Lower plate of the hub of a racing quadcopter; 300 a year. Distances are from the hub's centre.
- Four arms, 20 mm square, lie on its upper face at 45 degrees to the nose. Each has upright M4 bolts at 64 and 96 mm.
- Upright plates clamp both sides of each arm. Their slots, 6.15 mm long and 3.3 wide, are centred at 66.5 and 90.5 mm and must hold this part.
- Two M3 posts stand 34.5 mm behind the centre, 14 mm to each side.
- Two camera plates, 3 mm thick with inner faces 28.2 mm apart, each reach down 3 mm at the nose. The back of that toe is 83 mm ahead.
- Boards use 30.5 mm (M3) and 20 mm (M2) square patterns.
- A 2 kg battery hangs below on 20 mm straps, lengthwise or crosswise: 100 N.
- Each arm pulls outward with 863 N at full thrust.
- Outdoors, with crashes; no moulds or dies.

The plate ties four arms that pull outward and carries the battery, so it is one flat piece with a 20 mm lobe under each arm. It is routed from 3 mm phenolic laminate, which needs no die and insulates the boards.

A lobe's net section at a bolt is (19.9 − 4.2) × 3 = 47 mm², so 863 N gives 18 MPa. The lobes are 0.1 mm narrower than the arms, so that the upright plates clamp the arm. Tabs 6 mm wide key into those plates, with relieved corners that a round cutter can make. A 1 mm bevel inside each point leads the arm in.

Four slots of 21 × 2 mm take the straps in either direction. The sides curve in at a 48 mm radius, which leaves about 10 mm outside the side slots. At the nose, two notches open to the front take the camera plates' toes. They have 0.3 mm of play behind the toe, so they don't fight whatever else locates the cage. Chevron slots cut the nose and tail.

The model, in FreeCAD:

```python
"""Hub bottom plate."""

import math
import FreeCAD as App
import Part
from FreeCAD import Vector

PLATE = 3
TUBE = 20
ARM_ANGLES = (45, 135, 225, 315)
ROOT_BOLTS, ROOT_CROSS = (64, 96), 78.5
M2_HOLE, M3_HOLE, M4_HOLE = 2.2, 3.2, 4.2
TAB, TAB_LEAD, SLOT_PLAY = 6, 0.5, 0.15
LEAD_IN = 1  # bevel on the upper face at the point of each lobe, where an arm slides on
RELIEF, RELIEF_IN = 0.8, 0.5
LOBE = TUBE - 0.1  # so that the side plates clamp the tube and not the lobe
LOBE_END, LOBE_POINT = 99.5, 104.5
ROOT_TAB_PITCH = 24
BOARD_PATTERNS = ((30.5, M3_HOLE), (20, M2_HOLE))  # the standard 30.5 and 20 mm flight stack patterns
BOTTOM_HOLE = 10
STRAP_SLOT, STRAP_AT = (21, 2), 23  # for 20 mm straps
REAR_POSTS = ((14, 34.5), (-14, 34.5))
BOTTOM_TAIL = [(0, 77.5, 1), (21.3, 65, 1), (21.3, 61.5, 1), (19.8, 59.5, 2), (19.8, 38.8, 2)]
BOTTOM_NOSE = [(22.5, -85.5, 1), (0, -98.5, 1)]
BOTTOM_ROOTS = ((45, 6), (LOBE / 2, 48), (42, 5.5))
TAIL_CHEVRONS, TAIL_CHEVRON = (54.5, 66.5), (14.5, 4.5, 30)  # points; half width, slot width, sweep
NOSE_CHEVRONS, NOSE_CHEVRON = (-59.5, -71, -82.5), (9, 3, 45)
LEAD_HOLE, LEAD_HOLE_AT = (9, 6.5), -42
CAMERA, CAMERA_PLAY = 28, 0.2  # the full-size FPV camera, clamped between the camera plates by its M2 side screws
CAGE_INSIDE = CAMERA + CAMERA_PLAY
PINCH = 0.04  # a side: the cage's screws draw the camera plates onto the inner flanks of the notches
CAGE_SLOT_AT = (CAGE_INSIDE + PLATE + SLOT_PLAY) / 2 + PINCH
TOE_END = -83
TOE_PLAY = 0.3  # behind the toe: the notches don't locate the cage fore and aft
FACE = TUBE / 2 + PLATE  # outer face of any plate round a tube, from the tube's axis

UP = Vector(0, 0, PLATE)


def turned(shape, angle):
    """A copy of the shape, turned about the z axis."""
    return shape.rotated(Vector(0, 0, 0), Vector(0, 0, 1), angle)


def hole(x, y, radius):
    return Part.makeCylinder(radius, PLATE, Vector(x, y, 0))


def contour(corners):
    """A face through corners (x, y, radius)."""
    points = [Vector(x, y, 0) for x, y, _ in corners]
    arcs = []
    for i, (x, y, radius) in enumerate(corners):
        corner = points[i]
        back = (points[i - 1] - corner).normalize()
        ahead = (points[(i + 1) % len(points)] - corner).normalize()
        half_angle = back.getAngle(ahead) / 2
        setback = radius / math.tan(half_angle)
        middle = corner + (back + ahead).normalize() * (radius / math.sin(half_angle) - radius)
        arcs.append((corner + back * setback, middle, corner + ahead * setback))
    edges = []
    for i, (start, middle, end) in enumerate(arcs):
        edges.append(Part.Arc(start, middle, end).toShape())
        edges.append(Part.LineSegment(end, arcs[(i + 1) % len(arcs)][0]).toShape())
    return Part.Face(Part.Wire(edges))


def about_y(half):
    return half + [(-x, y, r) for x, y, r in reversed(half) if x]


def lobe(angle, first, last):
    """The corners of a hub lobe, clockwise from root to root."""
    c, s, half = math.cos(math.radians(angle)), math.sin(math.radians(angle)), LOBE / 2
    corners = ((*first, half), (LOBE_END, 1, half), (LOBE_POINT, 1, 0), (LOBE_END, 1, -half), (*last, -half))
    return [(r * c - u * s, r * s + u * c, radius) for r, radius, u in corners]


def slot(length, width):
    """A slot with round ends, along x."""
    r = width / 2
    x = length / 2 - r
    edges = [
        Part.LineSegment(Vector(-x, -r, 0), Vector(x, -r, 0)).toShape(),
        Part.Arc(Vector(x, -r, 0), Vector(x + r, 0, 0), Vector(x, r, 0)).toShape(),
        Part.LineSegment(Vector(x, r, 0), Vector(-x, r, 0)).toShape(),
        Part.Arc(Vector(-x, r, 0), Vector(-x - r, 0, 0), Vector(-x, -r, 0)).toShape(),
    ]
    return Part.Face(Part.Wire(edges)).extrude(UP)


def tab_pair(width=TAB, across=LOBE, span=2 * FACE):
    """A tab on each edge of a strip, and the reliefs at their roots."""
    x, y = width / 2, span / 2
    tabs = contour([(x, y, TAB_LEAD), (-x, y, TAB_LEAD), (-x, -y, TAB_LEAD), (x, -y, TAB_LEAD)]).extrude(UP)
    x, y = width / 2 + RELIEF_IN, across / 2 + RELIEF_IN
    reliefs = [hole(i * x, j * y, RELIEF) for i in (-1, 1) for j in (-1, 1)]
    return tabs, reliefs


def keyed_slot(length):
    """The slot for a tab, with relieved corners."""
    length, width = length + SLOT_PLAY, PLATE + SLOT_PLAY
    x, y = length / 2 - RELIEF_IN, width / 2 - RELIEF_IN
    reliefs = [hole(i * x, j * y, RELIEF) for i in (-1, 1) for j in (-1, 1)]
    box = Part.makeBox(length, width, PLATE, Vector(-length / 2, -width / 2, 0))
    return box.multiFuse(reliefs).removeSplitter()


def chevron(half, width, sweep):
    """A V-shaped slot that points to +y."""
    drop, thick = half * math.tan(math.radians(sweep)), width / 2 / math.cos(math.radians(sweep))
    corners = about_y([(0, thick, 1), (half, thick - drop, 1), (half, -thick - drop, 0.9), (0, -thick, 0.5)])
    return contour(corners).extrude(UP)


def lead_in():
    """What a bevel across a lobe's point takes off the upper face, on which the arm lies."""
    y = -TUBE / 2
    corners = [Vector(-LEAD_IN, y, PLATE), Vector(0, y, PLATE - LEAD_IN), Vector(0, y, PLATE)]
    return Part.Face(Part.makePolygon(corners + corners[:1])).extrude(Vector(0, TUBE, 0))


def hub_blank(half):
    """The outline with its tabbed lobes, root bolt holes, board patterns, post holes and two of the strap slots."""
    tab, reliefs = tab_pair()
    tabs, cuts = [], []
    for angle in ARM_ANGLES:
        for r in (ROOT_CROSS - ROOT_TAB_PITCH / 2, ROOT_CROSS + ROOT_TAB_PITCH / 2):
            tabs.append(turned(tab.translated(Vector(r, 0, 0)), angle))
            cuts += [turned(relief.translated(Vector(r, 0, 0)), angle) for relief in reliefs]
        for radius in ROOT_BOLTS:
            cuts.append(turned(hole(radius, 0, M4_HOLE / 2), angle))
    for pitch, diameter in BOARD_PATTERNS:
        cuts += [hole(i * pitch / 2, j * pitch / 2, diameter / 2) for i in (-1, 1) for j in (-1, 1)]
    for x, y in REAR_POSTS:
        cuts.append(hole(x, y, M3_HOLE / 2))
    for y in (-STRAP_AT, STRAP_AT):
        cuts.append(slot(*STRAP_SLOT).translated(Vector(0, y, 0)))
    blank = contour(about_y(half)).extrude(UP).multiFuse(tabs).removeSplitter()
    return blank.cut(cuts).removeSplitter()


rear, waist, nose = BOTTOM_ROOTS
notch = 4 * PLATE  # open to the front, for the toe of a camera plate
bevel = lead_in()
plate = hub_blank([*BOTTOM_TAIL, *lobe(ARM_ANGLES[0], rear, waist), *lobe(ARM_ANGLES[-1], waist, nose)[1:], *BOTTOM_NOSE])

cuts = [hole(0, 0, BOTTOM_HOLE / 2)]
for x in (-STRAP_AT, STRAP_AT):
    cuts.append(turned(slot(*STRAP_SLOT), 90).translated(Vector(x, 0, 0)))
cuts.append(turned(slot(*LEAD_HOLE), 90).translated(Vector(0, LEAD_HOLE_AT, 0)))
for y in TAIL_CHEVRONS:
    cuts.append(chevron(*TAIL_CHEVRON).translated(Vector(0, y, 0)))
for y in NOSE_CHEVRONS:
    cuts.append(turned(chevron(*NOSE_CHEVRON), 180).translated(Vector(0, y, 0)))
for x in (CAGE_SLOT_AT, -CAGE_SLOT_AT):
    y = TOE_END + TOE_PLAY - (notch + SLOT_PLAY) / 2
    cuts.append(turned(keyed_slot(notch), 90).translated(Vector(x, y, 0)))
for angle in ARM_ANGLES:
    cuts.append(turned(bevel.translated(Vector(LOBE_POINT, 0, 0)), angle))

result = plate.cut(cuts).removeSplitter()
Part.show(result)
```
